- Holds the drive pulley's shaft in a belt stage of a drone dock.
- Datum: the mounting floor, and the shaft's axis 29.5 above it.
- Two flanged ball bearings, 12 x 24 x 6, flange 26.5 x 1.5. The shaft turns; the outer rings stand still.
- The belt's middle runs 14.5 in front of the block's front face. Both runs together pull 270 N.
- The motor drives the shaft through a gear, whose teeth have their middle 20 behind the block's rear face. They push the shaft with up to 80 N, at worst against the belt's pull.
- A 5 mm plate with a 0.9 kg motor is fixed to the rear face, 25 behind the front one, by two M5 x 16 screws, 18 each side of the axis and level with it.
- The floor is 3 mm sheet. Two M6 screws come up through it, 18 each side of the axis and 12.5 behind the front face; 11.4 of their length stands above the floor.
- Overhead room: 70 above the floor. Damp air.
- 300 a year.

Both bearings must share one axis, square to the faces. The block is sawn from 50 mm square 6061 bar, faced to 25 thick on both sides and bored right through at 24.01 in one pass. The bearings enter from either side, and their flanges stop on the faces, so no shoulder is needed.

The bearings' middles lie 22 apart. The belt pulls 16 in front of the first, and the gear pushes 21.5 behind the second. At worst the first carries (270 x 38 + 80 x 21.5) / 22 = 545 N, which is little for this size. The pull doesn't turn relative to the outer rings, so they may slide in.

The bar's 50 height leaves 8.5 above the bore. The M6 threads in the foot are 13 deep for 11.4 of screw. The M5 threads in the rear face are also 13 deep, for the 11 that pass the plate. They leave 3.5 of wall to the bore. Small 0.3 chamfers lead the bearings in.

The part in FreeCAD (millimetres):

```python
"""Bearing block."""

import FreeCAD as App
import Part
from FreeCAD import Vector

STAGE_T = 3
CARRIAGE_H = 28
BLOCK = 50
BLOCK_T = 25
BLOCK_FEET = 18
BLOCK_HOLES = 18
BEARING_SEAT = 24.01
BELT_AXIS = CARRIAGE_H + STAGE_T / 2
PITCH = {3: 0.5, 4: 0.7, 5: 0.8, 6: 1, 8: 1.25, 10: 1.5, 12: 1.75, 16: 2}


def tapped(points, d, deep, direction):
    """Blind tapped holes, drilled three pitches deeper than their threads."""
    drills = []
    for p in points:
        thread = Part.makeCylinder(d / 2, deep, p, direction)
        core = Part.makeCylinder(round(d - PITCH[d], 1) / 2, deep + 3 * PITCH[d], p, direction)
        drills.append(thread.fuse(core).removeSplitter())
    return drills


def pulley_block():
    """z is the pulley's axis, and the block stands on its -y face."""
    block = Part.makeBox(BLOCK, BLOCK, BLOCK_T, Vector(-BLOCK / 2, -BELT_AXIS, 0))
    r = BEARING_SEAT / 2
    block = block.cut(Part.makeCylinder(r, BLOCK_T + 2, Vector(0, 0, -1)))
    for z, direction in ((0, Vector(0, 0, 1)), (BLOCK_T, Vector(0, 0, -1))):
        block = block.cut(Part.makeCone(r + 0.3, r, 0.3, Vector(0, 0, z), direction))
    return block


block = pulley_block()
feet = [Vector(x, -BELT_AXIS, BLOCK_T / 2) for x in (-BLOCK_FEET, BLOCK_FEET)]
block = block.cut(tapped(feet, 6, 13, Vector(0, 1, 0)))
top = [Vector(x, 0, BLOCK_T) for x in (-BLOCK_HOLES, BLOCK_HOLES)]
block = block.cut(tapped(top, 5, 13, Vector(0, 0, -1)))

result = block.removeSplitter()
Part.show(result)
```
